A desk robot needs a front frame that shows its screen, lets two microphones hear and serves as the base on which its insides are built. Datum: picture centre and the case's rim; depth runs inward.
- Case mouth: 42.6 x 41.6 mm, corners 3.3, narrowing 0.5° a side.
- Display: 31.5 x 33.7 x 2 mm, its centre 1.1 below datum, front 1.0 deep on 0.3 mm of squeezed foam; picture 27.7 mm square.
- Microphone seals: 4 x 6.4 mm with a 2.1 mm bore, at (±17.95, 4), pressed by a board 3.2 deep with tongues 6.4 wide. In front of them lie meshes 4.6 mm square, 0.2 thick with their film, at (±17.3, 4); the film has a 1.6 mm hole in its middle.
- Inner carrier: seats 6.5 deep at (±17.8, ±16) with 3.7 mm cups; 1.7 mm screws reach 2.0 deep there. Its props meet the frame's edge 3.0 deep.
- A palm pushes with 100 N.
- Visible face without sink marks.
- 50,000 a year.

The frame is injection moulded in ABS, and every feature lies along one pull, so the tool needs no side core. The face is 1.7 mm thick and stands 1 mm proud of the case.

A skirt 1.1 mm thick runs to 3.0 deep. It centres the frame with 0.15 mm a side and takes the props' share of the palm's push. It is open beside each screw post, because post and skirt together would make a lump that sinks the face. The ribs are 1 to 1.1 mm for the same reason.

The posts are 3.4 mm across. Their pilot holes stop 1.4 mm short of the face.

The window, 28.6 x 28.4 mm, clears the picture by 0.34 mm or more and has a 0.4 mm bevel. Pairs of guides hold each seal and then the board's tongue. Their inner corners are rounded to 0.5 mm to clear the board's routed corners. The meshes lie flush in recesses 0.2 mm deep.

The model, in build123d:

```python
"""Bezel."""

import math
from build123d import *

DRAFT = 0.5  # on the long walls along the pull
SLOPE = math.tan(math.radians(DRAFT))
WALL = 1.7
RIB = 1
LEAD_IN = 0.3
ROOT_R = 0.5
POCKET_PLAY = 0.15  # round the meshes
CLOSE_PLAY = 0.1  # round the display and the seals
WIDTH = 46
HEIGHT = 45
CORNER_R = 5
ROOM_W, ROOM_H, ROOM_R = WIDTH - 2 * WALL, HEIGHT - 2 * WALL, CORNER_R - WALL
BEZEL_GAP, BEZEL_PROUD, BEZEL_T, BEZEL_EDGE_R = 0.15, 1, WALL, 0.5
BEZEL_W, BEZEL_H, BEZEL_R = ROOM_W - 2 * BEZEL_GAP, ROOM_H - 2 * BEZEL_GAP, ROOM_R - BEZEL_GAP
BEZEL_BACK = BEZEL_T - BEZEL_PROUD
WINDOW_W, WINDOW_H, WINDOW_R, WINDOW_BEVEL = 28.6, 28.4, 0.3, 0.4  # a third of a millimetre or more clear of the active area
INLET_W, INLET_H, INLET_R, INLET_U, INLET_V = 2, 1.5, 0.3, 16.5, 4
SKIRT_T, SKIRT_GAP = 1.1, 3.6  # it is open beside each post, so that no lump lies behind the face
POST_U, POST_V, POST_END = 17.8, 16, 6.5
POCKET_RIB_U, POCKET_RIB_V, POCKET_RIB_H = 8, -8, 1.7
PILOT_D = 1.35
CLEAR_D = 2
BOSS_D = 3.4
DISPLAY_W = 31.5
DISPLAY_H = 33.7
DISPLAY_T = 2
DISPLAY_V = (DISPLAY_W - DISPLAY_H) / 2  # the driver's ledge is below the active area
DISPLAY_GASKET_T = 0.5
DISPLAY_SQUEEZE = 0.4
DISPLAY_GASKET_W = DISPLAY_W + 2 * CLOSE_PLAY
DISPLAY_FRONT = BEZEL_BACK + DISPLAY_GASKET_T * (1 - DISPLAY_SQUEEZE)
DISPLAY_BACK = DISPLAY_FRONT + DISPLAY_T
SKIRT_END = DISPLAY_BACK  # the carrier bears on both in one plane
MESH_U = 17.3
MESH_W = 4.6
MESH_T = 0.1
MESH_RIM_T = 0.1
MESH_SINK = MESH_RIM_T + MESH_T
SEAL_W = 4
SEAL_L = 6.4
SEAL_U = DISPLAY_GASKET_W / 2 + CLOSE_PLAY + SEAL_W / 2
GUIDE_T, GUIDE_END = 1.1, 4.8  # two ribs guide each seal, and then the board's tongue
GUIDE_OFFSET = SEAL_L / 2 + CLOSE_PLAY + GUIDE_T / 2


def both(u, v):
    return [(-u, v), (u, v)]


def boss(height):
    """A drafted screw boss with a lead-in at its tip."""
    tip = BOSS_D / 2 - height * SLOPE
    with BuildPart() as post:
        with BuildSketch(Plane.XZ):
            Polygon((0, 0), (BOSS_D / 2, 0), (tip, height - LEAD_IN), (tip - LEAD_IN, height), (0, height), align=None)
        revolve(axis=Axis.Z)
    return post.part


def pilot(depth):
    """The cored hole for a thread-forming screw, from its countersunk mouth down."""
    with BuildPart() as hole:
        with BuildSketch(Plane.XZ):
            Polygon((0, 0), (0, -depth), (PILOT_D / 2 - depth * SLOPE / 2, -depth), (PILOT_D / 2 + depth * SLOPE / 2, -LEAD_IN), (CLEAR_D / 2, 0), align=None)
        revolve(axis=Axis.Z)
    return hole.part


face, back = Plane.XY.offset(-BEZEL_PROUD), Plane.XY.offset(BEZEL_BACK)
pocket_w, pocket_h = DISPLAY_W + 2 * CLOSE_PLAY, DISPLAY_H + 2 * CLOSE_PLAY
inside_w, inside_h, rib_end = BEZEL_W - 2 * SKIRT_T, BEZEL_H - 2 * SKIRT_T, BEZEL_BACK + POCKET_RIB_H
with BuildPart() as bezel:
    with BuildSketch() as outline:
        RectangleRounded(BEZEL_W, BEZEL_H, BEZEL_R)
    extrude(amount=SKIRT_END, taper=DRAFT)
    extrude(outline.sketch, amount=-BEZEL_PROUD, taper=2 * DRAFT)
    fillet(bezel.edges().group_by(Axis.Z)[0], BEZEL_EDGE_R)
    chamfer(bezel.edges().group_by(Axis.Z)[-1], LEAD_IN)

    # Skirt, which stiffens the frame and centres it in the shell
    with BuildSketch(back):
        RectangleRounded(inside_w, inside_h, BEZEL_R - SKIRT_T)
        with GridLocations(0, 2 * POST_V, 1, 2):
            Rectangle(WIDTH, SKIRT_GAP)
    extrude(amount=SKIRT_END, mode=Mode.SUBTRACT)

    # Ribs that locate the display and tie the posts to the skirt
    with BuildSketch(back):
        with Locations(*both(POCKET_RIB_U, 0)):
            Rectangle(RIB, inside_h)
        with Locations((0, POCKET_RIB_V)):
            Rectangle(inside_w, RIB)
        with Locations((0, DISPLAY_V)):
            Rectangle(pocket_w, pocket_h, mode=Mode.SUBTRACT)
        with GridLocations(2 * POST_U, POST_V + inside_h / 2, 2, 2):
            Rectangle(RIB, inside_h / 2 - POST_V)
    extrude(amount=POCKET_RIB_H)
    for depth, flare in ((rib_end - 2 * LEAD_IN, 0), (rib_end, LEAD_IN)):
        with BuildSketch(Plane.XY.offset(depth)):
            with Locations((0, DISPLAY_V)):
                Rectangle(pocket_w + 2 * flare, pocket_h + 2 * flare)
    loft(mode=Mode.SUBTRACT)

    # Guides for the seals and the microphone board; their ends, rounded to clear its inside corners, locate its shoulders and the display
    guide_l = inside_w / 2 + LEAD_IN - pocket_w / 2
    with BuildSketch(back) as guides:
        with Locations((0, INLET_V)), GridLocations(pocket_w + guide_l, 2 * GUIDE_OFFSET, 2, 2):
            Rectangle(guide_l, GUIDE_T)
        fillet(guides.vertices().filter_by(lambda p: abs(p.X) < SEAL_U and abs(p.Y - INLET_V) < GUIDE_OFFSET), ROOT_R)
    extrude(amount=GUIDE_END - BEZEL_BACK, taper=DRAFT)
    chamfer(bezel.edges().group_by(Axis.Z)[-1], LEAD_IN)

    # Screw posts
    with Locations(back), GridLocations(2 * POST_U, 2 * POST_V, 2, 2):
        add(boss(POST_END - BEZEL_BACK))
    with Locations((0, 0, POST_END)), GridLocations(2 * POST_U, 2 * POST_V, 2, 2):
        add(pilot(POST_END - BEZEL_BACK + LEAD_IN), mode=Mode.SUBTRACT)

    # Bevelled window and the two microphone inlets
    with BuildSketch(face):
        RectangleRounded(WINDOW_W, WINDOW_H, WINDOW_R)
    extrude(amount=BEZEL_T, mode=Mode.SUBTRACT)
    chamfer(bezel.faces().sort_by(Axis.Z)[0].inner_wires()[0].edges(), WINDOW_BEVEL)
    with BuildSketch(face):
        with Locations(*both(INLET_U, INLET_V)):
            RectangleRounded(INLET_W, INLET_H, INLET_R)
    extrude(amount=BEZEL_T, mode=Mode.SUBTRACT)

    # Recesses for the meshes
    with BuildSketch(back):
        with Locations(*both(MESH_U, INLET_V)):
            Rectangle(MESH_W + 2 * POCKET_PLAY, MESH_W + 2 * POCKET_PLAY)
    extrude(amount=-MESH_SINK, mode=Mode.SUBTRACT)

result = bezel.part
```
